To unscrew a belt sander's drive wheel, the user presses a button that pushes this pin into a gear on the spindle. Heights count from the lower mouth of its guide, an 8 mm bore that runs up to +8 mm in an aluminium case. The gear's face lies at -6.5 mm and has 6.5 mm holes, 15.2 mm from the spindle's axis. The button's hub has a 4 mm bore and sits from +13 to +18.5 mm, and a return spring of 8.6 mm inside diameter stands round the pin from +8 mm upward. The stroke is 4 mm. A wrench puts up to 20 N m on the stopped gear, gear grease must not climb out past the pin, and the spring must not push it out of the case. Yearly need: 4,000.

20 N m at 15.2 mm is 1.3 kN across the tip, so I turn the pin from tempered 42CrMo4 bar and blacken it.

The body is 7.92 mm in the 8 mm bore. The tip is 6 mm, for an easy entry into a 6.5 mm hole. At rest it stands 1 mm clear of the gear, and the 4 mm stroke takes it 3 mm in.

A 5 mm groove at the bore's lower mouth takes a retaining clip, which stops the pin against the spring. When pressed, this groove stands outside the bore and is the weakest section: 1.3 kN acting 4 mm away gives about 430 MPa, roughly half the steel's yield.

An O-ring groove, 6.4 mm in diameter and centred at +6 mm, squeezes a 1 mm ring by a fifth and stays inside the bore over the whole stroke. The top is a 4.08 mm stem, pressed into the button up to a shoulder at +13 mm.

The part in build123d (millimetres):

```python
"""Lock pin."""

from build123d import *

BOSS_Z = 0
LOCK_D = 8
LOCK_SEAL_Z = 6
BUTTON_TOP = 20.5
LOCK_HOLE = 6.5


def lock_pin_profile():
    r, tip = LOCK_D / 2 - 0.04, LOCK_HOLE / 2 - 0.25
    return [(0, -5.5), (tip - 0.5, -5.5), (tip, -5), (tip, -2.2), (r, -2.2), (r, BOSS_Z - 0.8), (2.5, BOSS_Z - 0.8), (2.5, BOSS_Z), (r, BOSS_Z),  # DIN 6799 5
            (r, LOCK_SEAL_Z - 0.75), (3.2, LOCK_SEAL_Z - 0.75), (3.2, LOCK_SEAL_Z + 0.75), (r, LOCK_SEAL_Z + 0.75),
            (r, BUTTON_TOP - 7.5), (2.04, BUTTON_TOP - 7.5), (2.04, BUTTON_TOP - 2.6), (1.6, BUTTON_TOP - 2), (0, BUTTON_TOP - 2)]


profile = lock_pin_profile()

with BuildPart() as piece:
    with BuildSketch(Plane.XZ) as sketch:
        Polygon(*[p[:2] for p in profile], align=None)
        for r, z, radius in (p for p in profile if len(p) > 2):
            fillet(sketch.vertices().sort_by_distance((r, z, 0))[0], radius)
    revolve(axis=Axis.Z)

result = piece.part
```
